A shielding gas cylinder stands at the end of a welding cart and is pulled against it by two straps. The cart's steel carries welding current, so the cylinder must not touch it. This part steadies the cylinder near the tabletop.

Datum: the cart's flat outer face, and the upright plane through the cylinder's axis.

- Cylinder: 200 mm diameter, axis 120 mm out from the face.
- The live tabletop stands 5 mm out from the face, above this part. At least 10 mm of air must remain between it and the cylinder.
- Two M6 threads in the face, 25 mm to each side of the plane and 20 mm below the table's underside.
- Height available: 40 mm, directly below the table.
- Load: 400 N toward the cart, from straps and a 10° slope.
- The cylinder is changed often and knocks against the part.
- 500 a year.

The cylinder has to find the same place each time without touching metal. A right-angled V does that: it meets the 200 mm cylinder on two lines and centres it. I cut it from 20 mm polypropylene sheet, which insulates and takes knocks. A flat profile needs no mould at 500 a year.

The V's faces place the cylinder 20 mm from the cart's face, so 15 mm of air remains to the table. At 400 N each face carries 400/√2 = 283 N. The bottom of the V is cut flat at 17 mm, 3 mm clear of the cylinder.

The screw heads are steel and live, so they must lie deep. Two 13 mm wells are milled 9 mm into the flat, leaving 8 mm under washer and head. The heads end 1.4 mm below the flat, about 6 mm from the cylinder. The part is 170 mm wide, which gives the V faces room beyond the contact lines. Its corners are rounded by 2 mm.

CAD program (build123d, mm):

```python
"""Cylinder cradle. A right-angled V that keeps the gas cylinder 15 mm off the table."""

import math
from build123d import *

CLEAR = {2: 2.4, 2.5: 2.9, 3: 3.4, 4: 4.5, 5: 5.5, 6: 6.6, 8: 9}
CART_LENGTH = 870
PLASTIC = 20
BOTTLE_AT = (555, 165)
BOTTLE = 200
CRADLE_HALF = 85
CRADLE_FLOOR = 17
CRADLE_SEAT = 8
CRADLE_WELL = 13
CRADLE_BOLTS = 50
DOWN = (Align.CENTER, Align.CENTER, Align.MAX)


def drill(places, dia, depth):
    with Locations(*places):
        Cylinder(dia / 2, depth, align=DOWN, mode=Mode.SUBTRACT)


def cradle_bolts(x):
    """On the cradle, whose origin is on the cart's outer face."""
    return [Pos(x, side * CRADLE_BOLTS / 2, PLASTIC / 2) * Rot(0, 90, 0) for side in (-1, 1)]


apex = BOTTLE_AT[0] - CART_LENGTH / 2 - BOTTLE / math.sqrt(2)
half = [(0, CRADLE_HALF), (apex + CRADLE_HALF - 6, CRADLE_HALF), (apex + CRADLE_HALF - 6, CRADLE_HALF - 6), (CRADLE_FLOOR, CRADLE_FLOOR - apex)]
with BuildPart() as cradle:
    with BuildSketch() as outline:
        Polygon(*[(x, -y) for x, y in half], *half[::-1], align=None)
        fillet(outline.vertices(), 2)
    extrude(outline.sketch, PLASTIC)
    drill(cradle_bolts(CRADLE_FLOOR), CLEAR[6], CRADLE_FLOOR)
    drill(cradle_bolts(CRADLE_FLOOR), CRADLE_WELL, CRADLE_FLOOR - CRADLE_SEAT)

result = cradle.part
```
